Inside a toy's backpack a tray must hold three AAA cells (at most 10.5 x 44.5 mm) in series, with their 0.4 mm contacts and springs, and let each cell come straight out to the rear; a reversed cell must not connect. Measured from the toy's vertical axis, x to the rear, y to its right and heights from the floor, the backpack is free to x = 47.9, from y = -28.9 to 28.9 and from 64.6 to 92.4 mm; behind x = 36 the door's heel slopes up, to 70 mm at the rear. The tray also carries a circuit board of 42 x 16.4 mm whose back is at x = 17.2 and centre at 83.2 mm, a slide switch of 8.5 x 3.7 mm at y = 26.8, 84.5 mm up, and the thread for the door's 2.3 mm screw at y = 25.4, 74.5 mm up. The board's two screw holes lie 17.6 mm to each side of its centre and 4 mm below it, the switch's body reaches from x = 44 to 47.5, and the screw's thread from x = 37.4 to 42.4. At the left the door has a tongue, 15 mm high with its middle 80.5 mm up, which reaches forward to x = 46.2. The contacts' plus buttons stand 0.8 mm high, and 100,000 trays are needed a year.

Three cells in a straight stack need 31.5 mm, and the backpack has 27.8 mm. I lay them in a V: two at the front, 16.2 mm apart, and the middle one on a ridge 6.8 mm behind them. That takes 26.7 mm, and once the middle cell is out, nothing blocks the others' way to the rear.

The bay is 50 mm long between its end walls, for the longest cell, contacts and a spring squeezed to 3.9 mm. Recesses in the walls place the contacts. Each plus button lies 0.5 mm behind a shoulder: a cell's pip reaches it, but the flat end of a reversed cell doesn't.

The bay sits 2.3 mm left of the middle. This frees 4.7 mm at the right for the switch, between its cheeks, and for the door screw's boss.

One ABS moulding does all this, drawn front to rear. The ridge is hollow, and two long bosses carry the board in front.

The model, in CadQuery:

```python
"""Battery box. An open tray that carries the contacts, the switch, the board and the door's screw."""

import math
import cadquery as cq

WALL, THIN_WALL = 1.6, 1.3
FINE_DRAFT = 0.6
PILOT_D = 1.85
PILOT_L = 7.5
CLEAR_D = 2.6
BOSS_D = 5.0
PACK_FRONT, PACK_KNEE, PACK_BACK, PACK_BOTTOM, PACK_HEEL, PACK_TOP, PACK_HALF = 16, 36.5, 49.5, 63, 69, 94, 30.5
PACK_CORNER = 4.2
CELL_PITCH = 10.6
CELL_STAGGER = 50
CRADLE_R = 5.5
BAY_X, BAY_Y, BAY_Z, BAY_HALF = 35.3, -2.3, 78.4, 25  # the bay lies to the left, so that switch and screw have room beside it
CONTACT_T = 0.4
CONTACT_R = 3.2
BUTTON_H = 0.8
BUTTON_GUARD = 0.5
BAY_SHOULDER = BAY_HALF - CONTACT_T - BUTTON_H - BUTTON_GUARD
BOX_FRONT, BOX_PLAY = BAY_X - CRADLE_R - THIN_WALL, 0.55
TONGUE_Z = 80.5
TONGUE_W = 15
TONGUE_T = 1.25
DOOR_SCREW_Y = 25.4
DOOR_SCREW_Z = 74.5
DOOR_SCREW_L = 12
DOOR_THREAD_L = 5
SWITCH_Y, SWITCH_Z, SWITCH_TOP = 26.8, 84.5, 47.5
BOARD_X = 17.2
BOARD_Z = 83.2
BOARD_HOLES = [(-17.6, -4), (17.6, -4)]
SWITCH_L = 8.5
SWITCH_W = 3.7
SWITCH_H = 3.5
SWITCH_PITCH = 2.5


def sin(degrees):
    return math.sin(math.radians(degrees))


def cos(degrees):
    return math.cos(math.radians(degrees))


def tan(degrees):
    return math.tan(math.radians(degrees))


def bearing(a, b):
    """The direction from a to b, in degrees."""
    return math.degrees(math.atan2(b[1] - a[1], b[0] - a[0]))


def pin(at, way, d, length):
    """A round post or core pin: d across at its root, thinner toward its tip."""
    return cq.Solid.makeCone(d / 2, d / 2 - length * tan(FINE_DRAFT), length, cq.Vector(*at), cq.Vector(*way))


def pilot(at, way, length=PILOT_L):
    """The hole in which a tapping screw cuts its thread."""
    return pin(at, way, PILOT_D, length)


def hull(plane, *circles):
    """Draws the outline of a band round these circles (x, y, r) on the workplane; they are given anticlockwise."""
    after = circles[1:] + circles[:1]
    normals = [bearing(a, b) - math.degrees(math.acos((a[2] - b[2]) / math.dist(a[:2], b[:2]))) for a, b in zip(circles, after)]
    on = lambda c, angle: (c[0] + c[2] * cos(angle), c[1] + c[2] * sin(angle))
    path = plane.moveTo(*on(circles[0], normals[-1]))
    for k, (a, b) in enumerate(zip(circles, after)):
        turn = (normals[k] - normals[k - 1]) % 360
        path = path.threePointArc(on(a, normals[k - 1] + turn / 2), on(a, normals[k])).lineTo(*on(b, normals[k]))
    return path.close()


def both_sides(*points):
    """An outline that is symmetric about the x axis, from the points of its upper side."""
    return [*[(x, -y) for x, y in points], *reversed(points)]


CELLS = [(BAY_X, BAY_Z + CELL_PITCH * sin(CELL_STAGGER)), (BAY_X + CELL_PITCH * cos(CELL_STAGGER), BAY_Z), (BAY_X, BAY_Z - CELL_PITCH * sin(CELL_STAGGER))]  # in the order of the circuit


def pack_outline(less):
    """The backpack's profile, smaller by less all round, over its whole width."""
    return (
        cq.Workplane("XZ", origin=(0, PACK_HALF, 0))
        .polyline([(PACK_FRONT, PACK_BOTTOM), (PACK_KNEE, PACK_BOTTOM), (PACK_BACK, PACK_HEEL), (PACK_BACK, PACK_TOP), (PACK_FRONT, PACK_TOP)])
        .close()
        .offset2D(-less)
        .extrude(2 * PACK_HALF)
        .edges(cq.selectors.BoxSelector((PACK_KNEE - 1, -1, PACK_BOTTOM), (PACK_BACK, 1, PACK_HEEL + less)))
        .fillet(4 - less)
        .edges(">X and >Z")
        .fillet(PACK_CORNER - less)
    )


def drawn_back(y0, y1, z0, z1, x0, x1, draft=FINE_DRAFT):
    """A block along x, which has these sizes at x0 and is thinner toward x1 (thicker if draft is negative)."""
    corners = lambda x, less: cq.Wire.makePolygon(
        [cq.Vector(x, y0 + less, z0 + less), cq.Vector(x, y1 - less, z0 + less), cq.Vector(x, y1 - less, z1 - less), cq.Vector(x, y0 + less, z1 - less)], close=True
    )
    return cq.Solid.makeLoft([corners(x0, 0), corners(x1, abs(x1 - x0) * tan(draft))], True)


def cradles(more):
    """The room for the cells: two troughs, and a ridge on which the middle cell lies."""
    r, ridge = CRADLE_R + more, CELLS[1][0] - CRADLE_R - more
    corner = CELLS[0][1] - BAY_Z - r * tan(40)
    return (
        cq.Workplane("XZ", origin=(0, PACK_HALF, BAY_Z))
        .polyline(both_sides((PACK_BACK, 20), (BAY_X - r, 20), (BAY_X - r, corner), (ridge, corner - (ridge - BAY_X + r) * tan(10))))
        .close()
        .extrude(2 * PACK_HALF)
        .edges(cq.selectors.BoxSelector((BAY_X - r - 1, -1, BAY_Z - 10), (BAY_X - r + 1, 1, BAY_Z + 10)))
        .fillet(r)
    )


def contact_seats(side):
    """The recesses in the left (-1) or right (1) end wall. They are open to the rear, so that a cell's pip slides in; the end contact's tag stands out in front."""
    r, flare = CONTACT_R + 0.15, tan(2 * FINE_DRAFT)
    along = lambda cell, x: (x, cell[1], r + (x - cell[0]) * flare)
    lone, middle, paired = CELLS[::side]
    seats = cq.Workplane("XZ", origin=(0, BAY_Y + side * (BAY_SHOULDER - 0.2), 0))
    seats = hull(seats, *[(*paired, r), along(paired, PACK_BACK), along(middle, PACK_BACK), (*middle, r)][::side])
    seats = hull(seats, along(lone, BOX_FRONT), along(lone, PACK_BACK))
    return seats.extrude(-side * (BAY_HALF + 1 - BAY_SHOULDER)).intersect(
        drawn_back(BAY_Y - BAY_HALF + 0.03, BAY_Y + BAY_HALF - 0.03, 0, PACK_TOP, BOX_FRONT, PACK_BACK, -FINE_DRAFT)
    )


outer, wall, rear = BAY_HALF + 1.45, BAY_Y + BAY_HALF + 0.5, PACK_BACK - WALL - BOX_PLAY
bottom, top, ledge = PACK_BOTTOM + WALL + BOX_PLAY, PACK_TOP - WALL - BOX_PLAY, SWITCH_TOP - SWITCH_H

bay = (
    cradles(0)
    .intersect(drawn_back(BAY_Y - BAY_SHOULDER, BAY_Y + BAY_SHOULDER, 0, PACK_TOP, BOX_FRONT, PACK_BACK, -FINE_DRAFT))
    .union(contact_seats(-1))
    .union(contact_seats(1))
)

hollow = cq.Workplane("XY")
for half, inset in ((BAY_SHOULDER - THIN_WALL, 1.5), (BAY_HALF - 0.2, CONTACT_R + THIN_WALL)):  # at its ends it keeps clear of the contacts' tags
    block = drawn_back(BAY_Y - half, BAY_Y + half, CELLS[2][1] + inset, CELLS[0][1] - inset, BOX_FRONT, CELLS[1][0])
    hollow = hollow.union(block) if hollow.solids().size() else cq.Workplane(obj=block)
hollow = hollow.cut(cradles(THIN_WALL))

box = cq.Workplane(obj=drawn_back(BAY_Y - outer, BAY_Y + outer, bottom, top, BOX_FRONT, rear))
box = box.union(pin((BOX_FRONT, DOOR_SCREW_Y, DOOR_SCREW_Z), (1, 0, 0), BOSS_D + 0.6, rear - BOX_FRONT))
for end in (-1, 1):  # a ledge and a cheek for each end of the switch
    for gap, reach in ((SWITCH_PITCH + 0.6, ledge), (SWITCH_L / 2 - 0.1, rear)):
        z0, z1 = sorted((SWITCH_Z + end * gap, SWITCH_Z + end * (SWITCH_L / 2 + 1.35)))
        box = box.union(drawn_back(wall, SWITCH_Y + SWITCH_W / 2, z0, z1, BOX_FRONT, reach))
box = box.union(drawn_back(wall, SWITCH_Y - SWITCH_W / 2 + 0.1, SWITCH_Z - SWITCH_L / 2 - 0.5, SWITCH_Z + SWITCH_L / 2 + 0.5, BOX_FRONT, rear))
box = box.intersect(pack_outline(WALL + BOX_PLAY))  # the end walls follow the backpack's heel and corner
box = box.cut(hollow)
for u, v in BOARD_HOLES:
    box = box.union(pin((BAY_X + 1, -u, BOARD_Z + v), (-1, 0, 0), BOSS_D + 0.3, BAY_X + 1 - BOARD_X))
box = box.cut(bay)
for u, v in BOARD_HOLES:
    box = box.cut(pilot((BOARD_X, -u, BOARD_Z + v), (1, 0, 0)))
    box = box.cut(pin((CELLS[1][0], -u, BOARD_Z + v), (-1, 0, 0), CLEAR_D, CELLS[1][0] - BOARD_X - PILOT_L - THIN_WALL))
thread = PACK_BACK - DOOR_SCREW_L + DOOR_THREAD_L
box = (
    box.cut(pin((rear, DOOR_SCREW_Y, DOOR_SCREW_Z), (-1, 0, 0), CLEAR_D, rear - thread))
    .cut(pilot((thread, DOOR_SCREW_Y, DOOR_SCREW_Z), (-1, 0, 0), DOOR_THREAD_L + 1))
    .cut(pin((BOX_FRONT, DOOR_SCREW_Y, DOOR_SCREW_Z), (1, 0, 0), CLEAR_D, thread - DOOR_THREAD_L - 2.3 - BOX_FRONT))
)
box = box.cut(drawn_back(-PACK_HALF, BAY_Y - BAY_SHOULDER + 1, TONGUE_Z - TONGUE_W / 2 - 0.5, TONGUE_Z + TONGUE_W / 2 + 0.5, rear - TONGUE_T - 0.3, PACK_BACK, -3))  # room for the door's tongue

result = box
```
